Needed: the rear end of a servo motor's housing, 20,000 a year, sealed to IP67. Depths (mm) count rearward from its joint with the frame; angles from the plug side, anticlockwise from the front.

- Frame: 124.2 spigot, 6 long, with O-ring; M5 threads on a 138 circle at 60° and every 90°.
- Bearing: 52 x 15, from 22 to 37, 1.0 kN radial, free to slide; wave washer behind it, 51.6 x 43.5, 2.4 high, 100 N.
- Power receptacle: 35 square, M3 on a 27 square, centre 17.5 deep, face 86 from the axis; three leads, plus earth to an M4 ring terminal.
- Winding terminals: radii 42 to 54, reaching 18; three lugs reach 19.
- Sensor: M3 at 42.5 deep, 58 circle, 30° and 210°; its 26 boss reaches forward to 38.5.
- Sensor cover: joint at 35.5, 67.2 bore, O-ring, M3 on an 84 circle at 30° and every 90°.

Five neighbours meet here, so one A380 die casting with machined seats replaces a stack of joints.

The bearing seat is bored to 52.02 mm so that the outer ring slides. Its floor, 39.4 mm deep, backs the wave washer, and a 43 mm opening in it lets the sensor's boss through. The seat's boss is 61 mm across, about 4.5 mm of wall. A hollow round it keeps the metal even, and four ribs carry the 1.0 kN outward. They stand between the lugs and stop 1 mm behind the other terminals.

On the plug side a box 36.5 mm wide carries the receptacle. A slide in the die cores the lead passage. The earth screw has a boss of its own inside, so it shares no other joint.

At the rear a turned spigot with an O-ring groove centres the sensor's cover. Two pads stand 1 mm beyond it, so the sensor's seats can be faced freely. All M3 threads are blind, so none leaks.

The model, in FreeCAD:

```python
"""Rear shield.

z runs forward along the shaft, and the joint with the frame lies at z = -53; x points to the plug side.
"""

import math
import FreeCAD as App
import Part
from FreeCAD import Vector

Z_FRAME_REAR = -53
Z_REAR = -79
STOCK = 0.4  # left on cast faces that are machined
LEAD_IN = 0.5
CORNER = 0.4  # turned inside corners
SPIGOT_PLAY = 0.04
CORE_DRAFT = 1.6
BOSS_DRAFT = 2
CAST_FILLET = 1.5
ROOT_R = 0.8
SHELL_D = 128
PAD_W = 83
PAD_ROOT_R = 4
PAD_EDGE_R = 1.5
REAR_ACROSS = 129.2
REAR_DRAFT = 1.2
REAR_EDGE_R = 0.8
TIE_PCD = 138
TIE_ANGLE = 60
TIE_HOLE = 5.5
REAR_BEARING = (25, 52, 15, 33.6, 44)  # 6205, C 14 kN
Z_REAR_BEARING = -75
WAVE_WASHER = (51.6, 43.5, 0.6, 2.4)  # outside, inside, sheet, working height; 4.8 when free
Z_SPRING_SEAT = Z_REAR_BEARING - REAR_BEARING[2] - WAVE_WASHER[3]
REAR_SEAT_D = 52.02  # H7: the outer ring floats
SPIGOT_D = 124.2  # the frame's spigots are finished with the stator in, which swells them by 0.08
SPIGOT_L = 6
SPIGOT_FACE = 4.5
SPIGOT_AIR = 0.3
SEAL_AT = 3  # from the joint face: the land that centres lies before the groove
SEAL_GROOVE_W = 1.6
SEAL_GROOVE_DEPTH = 0.94
REAR_RIBS = 4  # between the winding terminals
RIB_T = 4
RIB_DRAFT = 3
CORING_PCD = 134.4  # hollows in the corners of the pads
CORING_ANGLES = {"shield": 31, "frame": 32.5}
CORING = (11, 6)
CORING_FLOOR = 3.5
REAR_BOSS_D = 61
REAR_LIP_D = 43
Z_REAR_BOSS = -71
Z_REAR_WALL = -75
Z_REAR_RIB = -72
REAR_CORING = (72, -84.5)  # diameter and floor of the hollow round the bearing boss
EARTH_AT = (34.5, 180)  # radius, angle
EARTH_BOSS_D = 9
Z_EARTH = -71.5
EARTH_THREAD = 7.5
COVER_SEAT_D = 67.2
COVER_RING_D = 80
COVER_PCD = 84
COVER_ANGLE = 30
COVER_EAR_D = 8
COVER_THREAD = 7.5
Z_COVER = -88.5
POWER = dict(flange=35, holes=27, thick=3.2, barrel=28.6, high=22.3, mouth=23.5, rear=25, deep=7, insert=21, face=8, pin=2.4, cup=3.8, tail=13, port=26)  # MS3102, shell 18
POWER_PAD = 86
Z_POWER = Z_FRAME_REAR - POWER["flange"] / 2
POWER_THREAD = 7
BOX_W = 36.5
PORT_R = 8
SLIDE_L = 30
BOX_ROOT = 48.5
BOX_WALL = 3.5
BOX_R = 2
Z_ENCODER = -95.5
BASE_PCD = 58
BASE_ANGLE = 150
BASE_PAD_D = 6.4
BASE_THREAD = 7.5
PITCH = {3: 0.5, 4: 0.7, 5: 0.8, 6: 1, 8: 1.25}
DRILL_PAST = {3: 1, 4: 1.3, 5: 2.4, 8: 4}  # tap drill beyond the thread
DRILL_POINT = 140


def polar(radius, angle):
    return radius * math.cos(math.radians(angle)), radius * math.sin(math.radians(angle))


def ring_of(pcd, count, start):
    return [polar(pcd / 2, start + 360 * k / count) for k in range(count)]


def square_of(side, u=0, v=0):
    return [(u + a * side / 2, v + b * side / 2) for a, b in ((1, 1), (-1, 1), (-1, -1), (1, -1))]


def lean(length, draft):
    return abs(length) * math.tan(math.radians(draft))


def forward(z):
    return App.Placement(Vector(0, 0, z), App.Rotation())


def rearward(z):
    return App.Placement(Vector(0, 0, z), App.Rotation(Vector(1, 0, 0), 180))


def placed(shape, plane):
    return shape.transformed(plane.toMatrix())


def copies(shape, points):
    return [shape.translated(Vector(x, y, 0)) for x, y in points]


TIE_HOLES = ring_of(TIE_PCD, 4, TIE_ANGLE)
COVER_HOLES = ring_of(COVER_PCD, 4, COVER_ANGLE)
BASE_HOLES = ring_of(BASE_PCD, 2, BASE_ANGLE)
BASE_PADS = [(x, -y) for x, y in BASE_HOLES]  # in the rear shield
POWER_HOLES = square_of(POWER["holes"], 0, Z_POWER)


def closed_wire(pieces):
    """A closed wire through single points and three-point arcs, joined by lines."""
    edges = []
    for last, piece in zip([pieces[-1], *pieces], pieces):
        if last[-1].distanceToPoint(piece[0]) > 1e-6:
            edges.append(Part.LineSegment(last[-1], piece[0]).toShape())
        if len(piece) == 3:
            edges.append(Part.Arc(*piece).toShape())
    return Part.Wire(edges)


def outline(points, u_dir):
    """A face through (u, v) or (u, v, corner radius), with v along z."""
    corners = [u_dir * p[0] + Vector(0, 0, p[1]) for p in points]
    pieces = []
    for i, corner in enumerate(corners):
        if len(points[i]) == 2:
            pieces.append((corner,))
            continue
        radius = points[i][2]
        back = (corners[i - 1] - corner).normalize()
        ahead = (corners[(i + 1) % len(corners)] - corner).normalize()
        half = back.getAngle(ahead) / 2
        reach = radius / math.tan(half)
        middle = corner + (back + ahead).normalize() * (radius / math.sin(half) - radius)
        pieces.append((corner + back * reach, middle, corner + ahead * reach))
    return Part.Face(closed_wire(pieces))


def section(points):
    """Half of a round shape, through (r, z) or (r, z, corner radius)."""
    return outline(points, Vector(1, 0, 0))


def revolved(face):
    return face.revolve(Vector(0, 0, 0), Vector(0, 0, 1), 360)


def cut_section(path, z):
    """What a lathe takes off between a path and the height z."""
    return section([*path, (path[-1][0], z), (path[0][0], z)])


def bore_section(path):
    """What a lathe takes out between a path and the axis."""
    return section([*path, (0, path[-1][1]), (0, path[0][1])])


def groove_section(d, z_low, width, depth):
    return section([(d / 2 - depth, z_low), (d / 2 + 1, z_low), (d / 2 + 1, z_low + width), (d / 2 - depth, z_low + width)])


def tapped(d, depth):
    """A blind tapped hole that runs from z = 0 downward."""
    core, end = (d - PITCH[d]) / 2, depth + DRILL_PAST[d]
    return revolved(section([(0, 0), (d / 2, 0), (d / 2, -depth), (core, -depth), (core, -end), (0, -end - lean(core, 90 - DRILL_POINT / 2))]))


def body_outline(across):
    """The arcs (x, y, radius, start angle, end angle) round the shell and its pads."""
    far, near = across / 2 - PAD_EDGE_R, PAD_W / 2 - PAD_EDGE_R
    root_y = PAD_W / 2 + PAD_ROOT_R
    root_x = math.sqrt((SHELL_D / 2 + PAD_ROOT_R) ** 2 - root_y ** 2)
    angle = math.degrees(math.atan2(root_y, root_x))
    arcs = [
        (far, near, PAD_EDGE_R, 0, 90),
        (root_x, root_y, PAD_ROOT_R, 270, 180 + angle),
        (0, 0, SHELL_D / 2, angle, 90 - angle),
        (root_y, root_x, PAD_ROOT_R, 270 - angle, 180),
        (near, far, PAD_EDGE_R, 0, 90),
    ]
    for _ in range(3):
        arcs = arcs + [(-y, x, radius, start + 90, end + 90) for x, y, radius, start, end in arcs[-5:]]
    return arcs


def rounded_rectangle(x, width, height, radius):
    """The corner arcs of a rectangle centred on (x, 0)."""
    u, v = width / 2 - radius, height / 2 - radius
    return [(x + a * u, b * v, radius, 90 * k, 90 * k + 90) for k, (a, b) in enumerate(((1, 1), (-1, 1), (-1, -1), (1, -1)))]


def arc_wire(arcs, z, inset):
    """The wire at height z, moved inward; arcs that run clockwise are hollow and grow."""
    pieces = []
    for x, y, radius, start, end in arcs:
        r = radius - inset if end > start else radius + inset
        piece = []
        for angle in (start, (start + end) / 2, end):
            u, v = polar(r, angle)
            piece.append(Vector(x + u, y + v, z))
        pieces.append(piece)
    return closed_wire(pieces)


def drafted(arcs, plane, depth, draft, radius=None):
    """A drafted block or hollow that starts in a plane and may have a rounded end."""
    solid = Part.makeLoft([arc_wire(arcs, 0, 0), arc_wire(arcs, depth, lean(depth, draft))], True, True)
    if radius:
        solid = solid.makeFillet(radius, [e for e in solid.Edges if e.CenterOfMass.z > depth - 0.01])
    return placed(solid, plane)


def rib(plane, r_from, r_to, height):
    """A drafted rib along +x, with fillets at its root."""
    top, foot = RIB_T / 2, RIB_T / 2 + lean(height, RIB_DRAFT)
    side = [(foot + ROOT_R + 0.1, -0.3), (foot + ROOT_R + 0.1, 0), (foot, 0, ROOT_R), (top, height, ROOT_R)]
    face = outline([*side, *[(-u, *rest) for u, *rest in side[::-1]]], Vector(0, 1, 0))
    web = face.translated(Vector(r_from, 0, 0)).extrude(Vector(r_to - r_from, 0, 0))
    return placed(web, plane)


def corings(plane, depth):
    """The hollows in a shield's four corners that have no screw."""
    length, width = CORING
    r, v = CORING_PCD / 2, (length - width) / 2
    hollow = drafted([(r, v, width / 2, 0, 180), (r, -v, width / 2, 180, 360)], plane, depth, BOSS_DRAFT, ROOT_R)
    return [hollow.rotated(Vector(0, 0, 0), Vector(0, 0, 1), CORING_ANGLES["shield"] + 90 * k) for k in range(4)]


def core_pin(plane, d, depth):
    """A cored hole."""
    pin = revolved(section([(0, 0), (d / 2, 0), (d / 2 - lean(depth, BOSS_DRAFT), depth, 0.6), (0, depth)]))
    return placed(pin, plane)


def boss(plane, d, height, root=ROOT_R):
    """A drafted round boss with a fillet at its root."""
    r = d / 2 + lean(height, BOSS_DRAFT)
    stud = revolved(section([(0, -0.5), (r + root + 0.1, -0.5), (r + root + 0.1, 0), (r, 0, root), (d / 2, height), (0, height)]))
    return placed(stud, plane)


def spigot_path(d, z_joint, way, r_out):
    """From inside a spigot's end, over its lead-in, to the rim of the joint face."""
    r, end = (d - SPIGOT_PLAY) / 2, z_joint + way * SPIGOT_L
    return [(r - SPIGOT_FACE, end), (r - LEAD_IN, end), (r, end - way * 2 * LEAD_IN), (r, z_joint, CORNER), (r_out, z_joint)]


def recess_path(d, z_joint, way):
    """The seat for a spigot."""
    r, floor = d / 2, z_joint + way * (SPIGOT_L + SPIGOT_AIR)
    return [(r + 0.6, z_joint - way * 0.8), (r, z_joint + way * 0.8), (r, floor, CORNER), (r - 1.5, floor)]


def seal_z(z_joint, way):
    return z_joint + way * (SEAL_AT + SEAL_GROOVE_W / 2)


def seal_groove(d, z_joint, way):
    return groove_section(d, seal_z(z_joint, way) - SEAL_GROOVE_W / 2, SEAL_GROOVE_W, SEAL_GROOVE_DEPTH)


REAR_JOINT_PATH = [(SPIGOT_D / 2 - 2, Z_FRAME_REAR), (POWER_PAD + 4, Z_FRAME_REAR)]
REAR_BORE_PATH = [
    (REAR_SEAT_D / 2 + 1 + LEAD_IN, Z_REAR_BOSS + 1), (REAR_SEAT_D / 2, Z_REAR_BOSS - LEAD_IN), (REAR_SEAT_D / 2, Z_SPRING_SEAT, 0.2),
    (REAR_LIP_D / 2, Z_SPRING_SEAT), (REAR_LIP_D / 2, Z_ENCODER),
]
COVER_FOOT_R = COVER_PCD / 2 + COVER_EAR_D / 2 + 1.5
Z_SPIGOT_END = Z_COVER - SPIGOT_L
COVER_SPIGOT_PATH = [((COVER_SEAT_D - SPIGOT_PLAY) / 2 - 2 * LEAD_IN, Z_SPIGOT_END - 2 * LEAD_IN), *spigot_path(COVER_SEAT_D, Z_COVER, -1, COVER_FOOT_R)[2:]]
Z_REAR_PARTING = Z_FRAME_REAR + STOCK


def power_port():
    """The cored passage from the receptacle's pad to the motor's inside."""
    mouth, grown = POWER_PAD + SLIDE_L, lean(SLIDE_L + POWER["deep"], CORE_DRAFT)
    side = POWER["port"] + 2 * grown
    plane = App.Placement(Vector(mouth, 0, Z_POWER), App.Rotation(Vector(0, 1, 0), -90))
    return drafted(rounded_rectangle(0, side, side, PORT_R + grown), plane, mouth - BOX_ROOT - BOX_WALL, CORE_DRAFT, CAST_FILLET)


def rear_shield_room():
    """The inside, with its ribs and earth boss."""
    r_shell, r_boss, (coring, z_floor) = SPIGOT_D / 2 - STOCK, REAR_BOSS_D / 2, REAR_CORING
    r_seat, r_lip = REAR_SEAT_D / 2 - STOCK + 0.1, REAR_LIP_D / 2 - STOCK
    room = revolved(section([
        (0, Z_REAR_PARTING), (r_shell, Z_REAR_PARTING), (r_shell - lean(Z_REAR_PARTING - Z_REAR_WALL, CORE_DRAFT), Z_REAR_WALL, ROOT_R),
        (coring / 2 + lean(Z_REAR_WALL - z_floor, RIB_DRAFT), Z_REAR_WALL, ROOT_R), (coring / 2, z_floor, CAST_FILLET),
        (r_boss + lean(Z_REAR_BOSS - z_floor, RIB_DRAFT), z_floor, CAST_FILLET), (r_boss, Z_REAR_BOSS), (r_seat, Z_REAR_BOSS),
        (r_seat - lean(Z_REAR_BOSS - Z_SPRING_SEAT, CORE_DRAFT), Z_SPRING_SEAT + STOCK, 1), (r_lip, Z_SPRING_SEAT + STOCK), (r_lip - 0.2, Z_SPIGOT_END), (0, Z_SPIGOT_END),
    ]))
    web = rib(forward(z_floor - 1), r_boss - 1, r_shell, Z_REAR_RIB - z_floor + 1)
    room = room.cut([web.rotated(Vector(0, 0, 0), Vector(0, 0, 1), 360 * k / REAR_RIBS) for k in range(REAR_RIBS)])
    return room.cut(copies(boss(forward(z_floor - 1), EARTH_BOSS_D, Z_EARTH - z_floor + 1), [polar(*EARTH_AT)]))


def rear_shield_casting():
    z_ring, z_box = Z_COVER - STOCK, Z_FRAME_REAR - POWER["flange"]
    shield = drafted(body_outline(REAR_ACROSS), rearward(Z_REAR_PARTING), Z_REAR_PARTING - Z_REAR, REAR_DRAFT, REAR_EDGE_R)
    # Box for the power receptacle, spigot of the encoder cover and pads of the encoder
    box_l = POWER_PAD + 2 - BOX_ROOT
    box = rounded_rectangle(POWER_PAD + 1 - box_l / 2, box_l, BOX_W, BOX_R)
    for added in (
        [drafted(box, rearward(Z_REAR_PARTING), Z_REAR_PARTING - z_box, REAR_DRAFT)],
        [boss(rearward(Z_REAR), COVER_RING_D, Z_REAR - z_ring)],
        copies(boss(rearward(Z_REAR), COVER_EAR_D, Z_REAR - z_ring), COVER_HOLES),
        [boss(rearward(z_ring), COVER_SEAT_D + 2 * STOCK, z_ring - Z_SPIGOT_END, CORNER)],
        copies(boss(rearward(Z_SPIGOT_END), BASE_PAD_D, Z_SPIGOT_END - Z_ENCODER + STOCK, 0.5), BASE_PADS),
    ):
        shield = shield.fuse(added).removeSplitter()
    # Inside and cored holes
    shield = shield.cut(rear_shield_room())
    shield = shield.cut(copies(core_pin(rearward(Z_EARTH), 4 - PITCH[4] - 0.2, EARTH_THREAD + 1), [polar(*EARTH_AT)]))
    shield = shield.cut(corings(rearward(Z_REAR_PARTING), Z_REAR_PARTING - Z_REAR - CORING_FLOOR))
    for end in (rearward(Z_REAR_PARTING), forward(Z_REAR)):
        shield = shield.cut(copies(core_pin(end, TIE_HOLE - STOCK, (Z_REAR_PARTING - Z_REAR - 1.5) / 2), TIE_HOLES))
    return shield.cut(power_port()).removeSplitter()


shield = rear_shield_casting()
for turned in (
    cut_section(REAR_JOINT_PATH, Z_FRAME_REAR + 1),
    bore_section(recess_path(SPIGOT_D, Z_FRAME_REAR, -1)),
    bore_section(REAR_BORE_PATH),
    cut_section(COVER_SPIGOT_PATH, Z_ENCODER - 1),
    seal_groove(COVER_SEAT_D, Z_COVER, -1),
):
    shield = shield.cut(revolved(turned)).removeSplitter()
shield = shield.common(Part.makeBox(200, 200, 60, Vector(POWER_PAD - 200, -100, Z_ENCODER)))
shield = shield.cut(copies(Part.makeCylinder(TIE_HOLE / 2, Z_FRAME_REAR - Z_REAR + 2, Vector(0, 0, Z_REAR - 1)), TIE_HOLES))
shield = shield.cut(copies(placed(tapped(3, COVER_THREAD), rearward(Z_COVER)), COVER_HOLES))
shield = shield.cut(copies(placed(tapped(3, BASE_THREAD), rearward(Z_ENCODER)), BASE_PADS))
shield = shield.cut([
    placed(tapped(3, POWER_THREAD), App.Placement(Vector(POWER_PAD, y, z), App.Rotation(Vector(0, 1, 0), 90))) for y, z in POWER_HOLES
])
shield = shield.cut(copies(placed(tapped(4, EARTH_THREAD), forward(Z_EARTH)), [polar(*EARTH_AT)]))

result = shield.removeSplitter()
Part.show(result)
```
